Outer bearing of a pool robot's brush, fixed to the hull's cheek; 60,000 a year. Datum: brush axis and cheek face, distances inward. One part must suit both sides of the robot, which are mirror images.

- Cheek: a slot 4.7 mm wide lies straight above the axis, beyond 19.2 mm radius, to locate the part. Two 2.9 mm tapping screws come through the cheek.
- A drive gear's neck, Ø15.9 mm, needs a bearing from 2.4 to 10.9 mm. Its axis is 7.5 mm from the brush's, in a direction 53.5° from the slot. Measured along that direction and across it, the screws lie at 6 and ±13.5 mm. The gear's teeth begin at 11.4 mm.
- The roller's HDPE ring, bore Ø35.4 mm, runs on the part from 4.9 to 10.9 mm. Screw heads on the ring, at 22.8 mm radius, pass 4.3 mm from the cheek.
- A jammed brush loads both bearings with 80 N. They run in pool water.

One piece carries both bearings, so the 7.5 mm between gear and roller is set in a single moulding. I make it a cup in ASA, open toward the cheek.

The outside tapers from 35.2 to 34.9 mm, which gives the ring about 0.4 mm of play. At 80 N the pressure is 80 / (35 × 6) = 0.4 N/mm², so plastic on plastic in water will do. The cup's wall is 2 mm and its floor 2.5 mm. An inner tube, bored to about 16.3 mm, carries the gear's neck, and two small posts take the screws.

Mirrored sides would normally need two parts. Instead there are two keys, at 53.5° either side of the line to the gear: one enters the slot, the other stays idle. The keys are 3 mm thick, so the ring's screw heads pass them with 1.3 mm to spare. A flange of 38.2 mm rests against the slot's ends and stops 0.3 mm short of the ring.

The part in build123d (millimetres):

```python
"""Brush journal. Screwed to the cheek, whose slot takes one of its two keys and stops its flange at its ends.

The z axis is the brush's, and +x points to the gear's axis. z runs outward from the robot's centre plane: the cheek face is at z = 137.4, and inward is -z.
"""

import math
from build123d import *

DRAFT = 0.7
SIDES = (1, -1)
MODULE = 1.5
LAY_TEETH = 14
ROLLER_TEETH = 24
LAY_OFFSET = MODULE * (ROLLER_TEETH - LAY_TEETH) / 2
BRUSH_ANGLE = 216.5
ROLLER_TO = 129.5
ROLLER_RIM = 3
JOURNAL_R = 17.5
JOURNAL_FROM = 126.5
JOURNAL_TO = 137.4
JOURNAL_SCREWS = ((6, 13.5), (6, -13.5))
JOURNAL_FLANGE_R = 19.1
JOURNAL_KEY = 4
PILOT = {2.2: 1.75, 2.9: 2.3, 3.5: 2.8, 4.2: 3.35}


def slope(degrees):
    return math.tan(math.radians(degrees))


def turns(corners):
    """Each corner with its radius and the directions into and out of it."""
    points = [Vector(c[0], c[1]) for c in corners]
    for k, p in enumerate(points):
        yield p, corners[k][2] if len(corners[k]) > 2 else 0, (p - points[k - 1]).normalized(), (points[(k + 1) % len(points)] - p).normalized()


def grown(corners, by):
    """The same outline, moved outward."""
    sense = math.copysign(1, sum(a[0] * b[1] - a[1] * b[0] for a, b in zip(corners, (*corners[1:], corners[0]))))
    out = []
    for p, r, u, v in turns(corners):
        q = p + (u + v).cross(Vector(0, 0, sense)) * (by / (1 + u.dot(v)))
        out.append((q.X, q.Y, max(r + by * sense * math.copysign(1, u.cross(v).Z), 0.3) if r else 0))
    return tuple(out)


def outline(corners, z=0):
    """A closed wire through corners (x, y) or (x, y, radius)."""
    ends, edges, up = [], [], Vector(0, 0, z)
    for p, r, u, v in turns(corners):
        back = r * math.tan(math.acos(max(-1, min(1, u.dot(v)))) / 2)
        ends.append((p - u * back + up, p + v * back + up, u))
    for (a, b, u), (c, _, _) in zip(ends, ends[1:] + ends[:1]):
        if (b - a).length > 1e-6:
            edges.append(Edge.make_tangent_arc(a, u, b))
        edges.append(Edge.make_line(b, c))
    return Wire(edges)


def prism(corners, z0, z1, draft=DRAFT):
    """The outline at z0, narrowing toward z1."""
    if not draft:
        return Solid.extrude(Face(outline(corners, z0)), (0, 0, z1 - z0))
    return Solid.make_loft([outline(corners, z0), outline(grown(corners, -abs(z1 - z0) * slope(draft)), z1)], ruled=True)


def peg(x, y, z0, z1, d, draft=DRAFT):
    """A boss or a core pin, d across at z0, narrowing toward z1."""
    height, base = abs(z1 - z0), Plane((x, y, z0), (1, 0, 0), (0, 0, z1 - z0))
    return Solid.make_cone(d / 2, d / 2 - height * slope(draft), height, base) if draft else Solid.make_cylinder(d / 2, height, base)


def pilot(x, y, z0, z1, screw):
    """The cored hole of a tapping screw, with a lead-in at z0."""
    return peg(x, y, z0, z1, PILOT[screw] + 0.1, 0.55) + peg(x, y, z0, z0 + math.copysign(0.6, z1 - z0), PILOT[screw] + 1, 45)


floor, d, flange = JOURNAL_FROM + 2.5, 2 * JOURNAL_R, ROLLER_TO + ROLLER_RIM + 0.3
half = JOURNAL_KEY / 2
key = prism(((JOURNAL_R, -half), (23, -half), (25, 1 - half), (25, half - 1), (23, half), (JOURNAL_R, half)), JOURNAL_TO, JOURNAL_TO - 3)
with BuildPart() as journal:
    add([peg(0, 0, JOURNAL_TO, JOURNAL_FROM, d + 0.2, 0.9), peg(0, 0, JOURNAL_TO, flange, 2 * JOURNAL_FLANGE_R, 1.5)])
    add([Rot(0, 0, s * (270 - BRUSH_ANGLE)) * key for s in SIDES])
    add(peg(0, 0, JOURNAL_TO, floor, d - 4), mode=Mode.SUBTRACT)
    add([peg(LAY_OFFSET, 0, floor, JOURNAL_TO, 19.8), *(peg(x, y, floor, JOURNAL_TO, 5.4) for x, y in JOURNAL_SCREWS)])
    add([peg(LAY_OFFSET, 0, JOURNAL_FROM, JOURNAL_TO, 16.4, 0.55), *(pilot(x, y, JOURNAL_TO, floor - 1, 2.9) for x, y in JOURNAL_SCREWS)], mode=Mode.SUBTRACT)

result = journal.part
```
